Please design the body of a ground rod clamp. It holds a steel rod with a copper skin, 14.2 to 17.3 mm across, and a bare copper conductor of 2.8 to 11 mm lying parallel against it. Any pairing must fit.

Take the bolt's axis as datum. It crosses the rod's and the conductor's axes at right angles. The bolt threads through the body, M10 x 1.5, and its flat tip pushes the rod onto the conductor, which your part must centre and back up. The bolt is 28 mm long under a 6.5 mm head, and its thread stops 1.9 mm short of the head.

Tightening gives 10 kN, or 13 kN if the thread is oily, and the pressure has to last through -40 to +80 °C. The joint lies in wet soil or concrete for thirty years.

Room: 25 mm along the rod, and 80 mm along the bolt's axis with the bolt drawn back to free the opening. We need 100,000 a year, cheaply.

A closed loop carries the force in two legs, and its stretch keeps the pressure on. Bare CuAl10 bronze suits wet soil beside copper. Sand casting with a core leaves the window open, where piercing a solid forging would waste about 77 g.

The window is 19 mm wide, with its roof 30.5 mm above the point of a 110 degree V. The largest pair stands 29.5 mm high and the smallest 17.4 mm, which the bolt can reach. The core runs straight through, so the conductor bears along about 20 mm.

Bending governs the 5 mm legs, whose mean tension is only 47 MPa at 10 kN. The nose is keener outside than the V, so the flanks thicken toward the root. The skin may yield slightly at first tightening; that is to be tested.

The mould parts through the bolt's and rod's axes, with 1 degree of draft on front and back. A 21 mm boss gives 10 mm of thread, drilled and tapped after casting.

CAD program (build123d, mm):

```python
"""Body."""

from math import radians, tan
from build123d import *

WIDTH = 29
DEPTH = 22
DRAFT = 1  # of front and back, each way from the parting through the axes of bolt and rod
EDGE_R = 1
NOSE_ANGLE = 100  # keener than the V, so that the flanks thicken toward the root
KNEE_Z = 5  # foot of the flat legs
SHOULDER_Z = 24.5  # top of the flat legs
SHOULDER_SLOPE = 56
ARCH_R = 14
CORNER_R = 3
NOSE_R = 3
WINDOW_W = 19
V_ANGLE = 110
ROOF_Z = 30.5
FLANK_R = 13.5
ROOT_R = 2
BOSS_D = 21
BOSS_Z = 39.5
CROWN = 12  # slope of its top, degrees
RIM_R = 1
FLARE_Z = 32.5  # below this it spreads into the shoulders
FLARE_D = 25
FLARE_R = 12
BLEND_R = 2.5
COLLAR_D = 14
COLLAR_TOP_D = 12
COLLAR_Z = 40.5
SINK_D = 10.5  # countersink of the thread
RIB_R = 1
RIB_BEND_R = 1.5
RIB_PROUD = 0.3  # of the face, at its top
RIB_SUNK = 0.1  # at its foot
THREAD_D = 10
HALF_V = radians(V_ANGLE / 2)


def window_profile():
    """Pointed oval: a round roof, and flanks that curve into the V."""
    with BuildSketch(Plane.XZ) as oval:
        with BuildLine():
            x = WINDOW_W / 2
            Polyline((-x, ROOF_Z - x), (-x, x / tan(HALF_V)), (0, 0), (x, x / tan(HALF_V)), (x, ROOF_Z - x))
            ThreePointArc((x, ROOF_Z - x), (0, ROOF_Z), (-x, ROOF_Z - x))
        make_face()
        fillet(oval.vertices().group_by(Axis.Y)[1], FLANK_R)
        fillet(oval.vertices().group_by(Axis.Y)[0], ROOT_R)
    return oval.sketch


def make_casting():
    """The body before it is drilled: a quarter, mirrored at the parting and at mid-depth."""
    slope = tan(radians(CROWN))
    with BuildPart() as boss:
        with BuildSketch(Plane.XZ) as section:
            r = BOSS_D / 2
            rim = (r, BOSS_Z - (r - COLLAR_D / 2) * slope)
            Polygon((0, SHOULDER_Z), (FLARE_D / 2, SHOULDER_Z), (r, FLARE_Z), rim, (COLLAR_D / 2, BOSS_Z),
                    (COLLAR_TOP_D / 2, COLLAR_Z), (0, COLLAR_Z), align=None)
            fillet(section.vertices().sort_by_distance((r, FLARE_Z))[0], FLARE_R)
            fillet(section.vertices().sort_by_distance(rim)[0], RIM_R)
        revolve(axis=Axis.Z, revolution_arc=-180)

    with BuildPart() as casting:
        # Loop, too deep at first, so that the boss blends into it all round
        with BuildSketch(Plane.XZ) as outline:
            with BuildLine():
                x = WIDTH / 2
                nose, peak = KNEE_Z - x / tan(radians(NOSE_ANGLE / 2)), SHOULDER_Z + x * tan(radians(SHOULDER_SLOPE))
                Polyline((-x, SHOULDER_Z), (-x, KNEE_Z), (0, nose), (x, KNEE_Z), (x, SHOULDER_Z), (0, peak), close=True)
            make_face()
            fillet(outline.vertices().sort_by(Axis.Y)[1:-1], CORNER_R)
            fillet(outline.vertices().sort_by(Axis.Y)[0], NOSE_R)
            fillet(outline.vertices().sort_by(Axis.Y)[-1], ARCH_R)
        extrude(amount=DEPTH)
        add(boss)
        fillet(casting.edges().sort_by_distance((0, -BOSS_D / 2, ROOF_Z))[0], BLEND_R)
        extrude(window_profile(), amount=DEPTH, mode=Mode.SUBTRACT)
        # Drafted front, with its edges rounded
        front = Plane.XZ.offset(DEPTH / 2).rotated((0, 0, DRAFT))
        split(bisect_by=front, keep=Keep.BOTTOM)
        fillet(casting.faces().filter_by(front).edges(), EDGE_R)
        split(bisect_by=Plane.YZ)
        mirror(about=Plane.YZ)
        # Rib along the parting: it rises out of the face and runs up the boss, over its rim and into the collar
        with BuildLine(Plane.YZ) as spine:
            y, z = RIB_R - RIB_PROUD - DEPTH / 2, BOSS_Z - RIB_R - RIB_PROUD
            FilletPolyline((RIB_R + RIB_SUNK - DEPTH / 2, ROOF_Z + EDGE_R + RIB_SUNK), (y, z), (y / 2, z - y / 2 * slope), radius=RIB_BEND_R)
        with BuildSketch(Plane(spine.line @ 0, z_dir=spine.line % 0)):
            Circle(RIB_R)
        sweep(path=spine.line)
        mirror(about=Plane.XZ)  # the back face and its rib are like the front
    return casting.part


with BuildPart() as body:
    add(make_casting())
    # Tapped M10 x 1.5 - 6H through into the window, one diameter long
    with Locations((0, 0, COLLAR_Z)):
        CounterSinkHole(THREAD_D / 2, SINK_D / 2, depth=COLLAR_Z - SHOULDER_Z, counter_sink_angle=90)

result = body.part
```
